Each finger of a parallel gripper hangs on two levers. One is driven; the other, this part, only keeps the finger parallel.

It joins two 5 mm steel pins 80 mm apart. At both ends it sits in a gap 15.4 mm wide, and it must swing freely there through some 70 degrees. The driven lever runs parallel to it. The two centre lines come as close as 17.6 mm, and the driven lever takes up to 8 mm of that. A worm wheel of 14.9 mm radius turns the driven lever, and sits in the same gap as one end of this part: with the jaws shut, this part's centre line passes 18.7 mm from the wheel's axis. With the jaws wide open, an edge of the finger comes within 4.4 mm of the centre line, 12 mm from the finger's pin.

The worst load comes with the jaws wide open and an object held at the very tips: 5.7 kN, pushing the pins toward each other. The gripper works outdoors in rain and grit. Yearly need: 240.

This is a strut, so I check pressure at the pins and buckling. A bar 15 mm high fills the gap with 0.2 mm to spare on each side, and the pins then bear 5,700/(5 × 15) = 76 MPa. Between the eyes the bar is 6 mm thick: 5,700/90 = 63 MPa. Buckling over 80 mm would take about 30 kN, five times the load.

7075-T6 flat bar, milled to outline, suits these stresses and keeps the gripper light at the end of its arm. Bare, it would pit in the rain beside the steel pins, so it is anodised after reaming. The eyes are 10 mm wide, which leaves 2.4 mm of metal beside each hole and 4.6 mm of air to the driven lever. Both holes are reamed to 5.1 mm, so that the bar turns on its pins. The waist runs into the eyes with 4 and 5 mm radii. It must not grow thicker: it clears the worm wheel by only 18.7 - 14.9 - 3 = 0.8 mm, and the finger by 4.4 - 3 = 1.4 mm.

The model, in build123d:

```python
"""Outer link."""

import math
from collections import namedtuple
from build123d import *

LINK_L = 80
Worm = namedtuple("Worm", "module starts teeth lead face")
Grip = namedtuple("Grip", "worm pivot inner outer nose nose_d bolt_y bridge bridge_y screw hub hexagon journal shank")
MAIN = Grip(Worm(1.25, 1, 21, 5, 15), 82, 7.7, 13, (58, 66.5), 44, 13, (97, 105), 6.5, 3, 12, 8, 5, 10)
CUT = Mode.SUBTRACT


def outline(points):
    """A closed sketch through (x, y) or (x, y, corner radius)."""
    corners, edges = [], []
    for k, point in enumerate(points):
        p, before, after = (Vector(*q[:2]) for q in (point, points[k - 1], points[(k + 1) % len(points)]))
        r = point[2] if len(point) > 2 else 0
        a, b = (before - p).normalized(), (after - p).normalized()
        half = math.radians(a.get_angle(b)) / 2
        corners.append((p + a * (r / math.tan(half)), p + (a + b).normalized() * (r / math.sin(half) - r), p + b * (r / math.tan(half))) if r else (p,))
    for corner, following in zip(corners, corners[1:] + corners[:1]):
        if len(corner) == 3:
            edges.append(Edge.make_three_point_arc(*corner))
        if (following[0] - corner[-1]).length > 1e-6:
            edges.append(Edge.make_line(corner[-1], following[0]))
    return upward(Face(Wire(edges)))


def upward(face):
    return face if face.normal_at().Z > 0 else -face


def disc(d, at=(0, 0)):
    return Face(Wire.make_circle(d / 2, Plane((*at, 0))))


def both(points):
    """Points above the x axis, and their mirror images on the way back."""
    return [*points, *((p[0], -p[1], *p[2:]) for p in reversed(points) if p[1])]


def pad(sketch, start, end, along="z", mode=Mode.ADD):
    """Extrudes sketches between two levels. Along x they are drawn in (y, z), along y in (x, z)."""
    low, high = sorted((start, end))
    plane = {"z": Plane.XY.offset(low), "x": Plane.YZ.offset(low), "y": Plane.XZ.offset(-high)}[along]
    faces = [plane * face for each in (sketch if isinstance(sketch, list) else [sketch]) for face in each.faces()]
    extrude(faces, amount=high - low, dir=plane.z_dir, mode=mode)


def pocket(sketch, start, end, along="z"):
    pad(sketch, start, end, along, CUT)


def holes(points, d, start, end, along="z"):
    pocket([disc(d, p) for p in points], start, end, along)


h = MAIN.inner - 0.2
with BuildPart() as link:
    pad(outline(both([(LINK_L + 5, 5, 5), (LINK_L - 4, 5, 4), (LINK_L - 9, 3, 5), (9, 3, 5), (4, 5, 4), (-5, 5, 5)])), -h, h)
    holes([(0, 0), (LINK_L, 0)], 5.1, -h, h)

result = link.part
```
